Under a pipe-rail trolley the drive chain runs close to the ground. Fingers, leaves and twine must be kept out of it from below. Sixty guards a year.

Heights are from the pipe tops, y from the rear axle toward the back.
- The pipes join across the row's end, so the guard must stay above height 0, with a few millimetres in hand.
- The chain's lowest point is at 14.5.
- The chassis sides are 5 mm thick, with their outer faces 440 mm apart and their lower edges at 20. The tail's outer face is at y = 98.
- Ahead, a bulkhead with its front face at y = -179 ends at height 115. The gap under it must be closed.
- Bearing housings on the chassis sides, centred on the axle, reach down to 26.
- M5 threads are ready in both sides at y = -149 and in the tail at x = ±150, all at height 35.
- It must come off downward for chain service.

Between the chain and the pipes' end bend there are only 14.5 mm, so the floor has to be thin and flat. I use 1.5 mm DC01, laser-cut and folded up on four sides, with its underside at height 9. That leaves 9 mm to the bend and 4 mm to the chain.

The front wall rises to 114 and closes the gap under the bulkhead to 1 mm. The rear lip goes up behind the tail, and the sides go up outside the chassis, so all four screws are reached from outside. Lip and ears end 10 mm above the screws. The sides are 442 mm apart inside, which gives 1 mm of play on each side of the chassis. At 440 mm, just the width of the chassis, nothing would be left for paint and for the errors of folding and welding, and the pan would bind. The screws draw the ears in.

The full-height ears are only 60 mm long, at the front. Behind them the sides slope down to height 24 and pass 2 mm under the bearing housings. The pan can thus be dropped without touching the bearings. It carries nothing but dirt, so the sheet needs no stiffening beyond its folds, and it is painted.

CAD program (build123d, mm):

```python
"""Drive pan. It guards the chain. The floor's underside lies on z = 0, which is height 9; the front wall rises to the bulkhead, and the sides pass under the bearings.

y runs from the trolley's nose to the back, with the rear axle at y = 2140.
"""

from build123d import *

CLEAR = {3: 3.4, 4: 4.5, 5: 5.5, 6: 6.6, 8: 9, 10: 11, 12: 13, 14: 15}  # clearance holes for screws
RAIL_TOP = 175
LENGTH = 2240
HALF_FRAME = 220
SIDE_T = 5
WALL_T = 4
COVER_T = 2
BOX_T = 1.5
INSIDE = HALF_FRAME - SIDE_T
TAIL_BACK = LENGTH - COVER_T
BULKHEAD_BOTTOM = 290
BULKHEAD_OFFSET = 35
PAN_Z, PAN_SCREW_Z, PAN_SCREW_X, PAN_EAR = RAIL_TOP + 9, 210, 150, 60  # closes the drive bay from below and clears the pipes' end bend
PAN_PLAY = 1  # on each side of the chassis, for paint and the errors of folding and welding; the screws draw the ears in
TREAD_D = 120
AXLE_Z = RAIL_TOP + TREAD_D / 2
UNIT_W = 68
LEG_YS = (130, 2000)
X, Y, Z = Vector(1, 0, 0), Vector(0, 1, 0), Vector(0, 0, 1)
UP = (Align.CENTER, Align.CENTER, Align.MIN)


def at(origin, z=Z, x=None):
    """A place whose z points the given way."""
    return Plane(origin, x_dir=x or (Y if abs(Vector(z).X) > 0.9 else X), z_dir=z).location


PAN_FROM = LEG_YS[1] - BULKHEAD_OFFSET - WALL_T
PAN_SCREW_Y = PAN_FROM + PAN_EAR / 2


def past_bend(root, t, angle):
    return root * Pos(0, 0, t) * Rot(angle, 0, 0) * Pos(0, 0, -t)


def flange(root, width, t, leg, angle=90, outline=None):
    """A bend of inner radius t and its leg. root lies on the inner face: x along the bend, y onward, z the side it folds to."""
    with BuildPart() as fold:
        with BuildSketch(Plane.XZ):
            Rectangle(width, t, align=(Align.CENTER, Align.MAX))
        revolve(axis=Axis((0, 0, t), X), revolution_arc=angle)
        with BuildSketch(Plane(past_bend(Location(), t, angle))):
            Polygon(*(outline or [(-width / 2, 0), (width / 2, 0), (width / 2, leg), (-width / 2, leg)]), align=None)
        extrude(amount=-t)
    return fold.part.moved(root)


t = BOX_T
front, back, half = PAN_FROM + 2 * t, TAIL_BACK - t, HALF_FRAME + PAN_PLAY - t
screw_z, reach = PAN_SCREW_Z - PAN_Z, (back - front) / 2 - t
ear, low = screw_z + 10 - 2 * t, AXLE_Z - UNIT_W / 2 - 2 - PAN_Z - 2 * t
with BuildPart() as tray:
    with Locations((0, (front + back) / 2, 0)):
        Box(2 * half, back - front, t, align=UP)
    add(flange(at((0, front, t), Z, -X), 2 * INSIDE - 2, t, BULKHEAD_BOTTOM - 1 - PAN_Z - 2 * t))
    add(flange(Pos(0, back, t), 2 * (half - t), t, ear))
    for side in (-1, 1):
        corners = [(reach, 0), (reach, ear), (reach - PAN_EAR, ear), (reach - PAN_EAR - ear + low, low), (-reach, low), (-reach, 0)]
        add(flange(at((side * half, (front + back) / 2, t), Z, Y * -side), 2 * reach, t, ear, outline=[(side * x, y) for x, y in corners[::side]]))
    with Locations(*[at((side * (half + t), PAN_SCREW_Y, screw_z), X * side) for side in (-1, 1)], *[at((i * PAN_SCREW_X, back + t, screw_z), Y) for i in (-1, 1)]):
        Cylinder(CLEAR[5] / 2, t, align=UP, mode=Mode.SUBTRACT)

result = tray.part
```
